We need the fixed piece in the middle of a cabinet's rear base that holds the mains inlet and the inner edges of two removable hatches.

It stands on a 25.4 mm square stainless tube and stays there for good; another tube runs 231.9 mm above. Heights are from the lower tube's top, widths from the cabinet's centreline. The outer face is flush with the tubes.

- C14 mains inlet: body 27.1 mm wide and 31.6 mm high, centred at 74.6 mm; two M3 screws at ±20 mm.
- Hatches: M4 screws at ±62 mm, at heights of 36 and 196 mm. They go into blind rivet nuts with a 6 mm shank. The hatches' edges come to ±53.5 mm.

A user pushes the mains plug in and pulls it out, up to 60 N. Dry room, 60 cabinets a year.

The plug's push falls on a narrow strip between two tubes, and only its lower end is welded. So the strip is folded into a pan, 160 mm wide and 231.3 mm high, with 20 mm flanges all round. The lower flange lies on the tube for the weld, and the side flanges work as two upright ribs against the plug's 60 N.

The height leaves 0.6 mm under the upper tube, so the panel slips in between the tubes.

At 160 mm wide, the hatch screws sit 18 mm inside the edges. That gives the rivet nuts room beside the flanges. Their four holes are 6 mm.

The inlet's cut-out is 27.5 × 32 mm, 0.4 mm over its body, with 3.6 mm holes for the M3 screws. The inlet stays between the hatches, so either can come off with the cord in place.

The sheet is 1.21 mm 304, laser cut and folded, which welds directly to the stainless tube.

The model, in OpenSCAD:

```openscad
// Inlet panel. Its outer face lies on z = 0 and its flanges point to -z.
// y points up from midway between the tubes, 115.95 mm above the lower tube's top.
// FOOT_H, LOW_Z, MID_Z, BASE_Z and MAINS_Z are heights above the room's floor.

$fn = 96;

T = 1.21;  // 18 gauge sheet and its inside bend radius
BEND_R = 1.6;
FOLD = T + BEND_R;
TUBE = 25.4;
HALF = TUBE / 2;
FOOT_H = 50;
LOW_Z = FOOT_H + HALF;
MID_Z = 320;
STRUT_L = MID_Z - LOW_Z - TUBE;
BASE_Z = (LOW_Z + MID_Z) / 2;
SEAM = 0.6;
INLET_PANEL = [160, STRUT_L - SEAM, 20];
MAINS_Z = 150;
MAINS_CUT = [27.5, 32];
MAINS_SCREWS = [-20, 20];
INLET_NUT_X = 62;
HATCH_ROWS = [-80, 80];
COVER_NUT_D = 6;
eps = 0.01;

// A rectangle hanging from y = 0, its two top corners rounded.
module round_top(width, depth, r) {
    hull() {
        for (side = [-1, 1])
            translate([side * (width / 2 - r), -r])
                circle(r);
        translate([-width / 2, -depth])
            square([width, depth - r]);
    }
}

// A strip along x, folded down at both sides.
module channel(length, width, depth) {
    rotate([90, 0, 90])
        linear_extrude(length, center = true)
            difference() {
                round_top(width, depth, FOLD);
                translate([0, -T])
                    round_top(width - 2 * T, depth - T + eps, BEND_R);
            }
}

// Four flanges.
module pan(w, h, depth) {
    channel(w - 2 * FOLD, h, depth);
    rotate([0, 0, 90])
        channel(h - 2 * FOLD, w, depth);
}

difference() {
    translate([0, -SEAM / 2, 0])
        pan(INLET_PANEL[0], INLET_PANEL[1], INLET_PANEL[2]);

    translate([0, 0, -T - eps])
        linear_extrude(T + 2 * eps) {
            for (side = [-1, 1], z = HATCH_ROWS)
                translate([side * INLET_NUT_X, z])
                    circle(COVER_NUT_D / 2);
            translate([0, MAINS_Z - BASE_Z]) {
                square(MAINS_CUT, center = true);  // IEC 60320 C14 with fuse
                for (x = MAINS_SCREWS)
                    translate([x, 0])
                        circle(1.8);
            }
        }
}
```
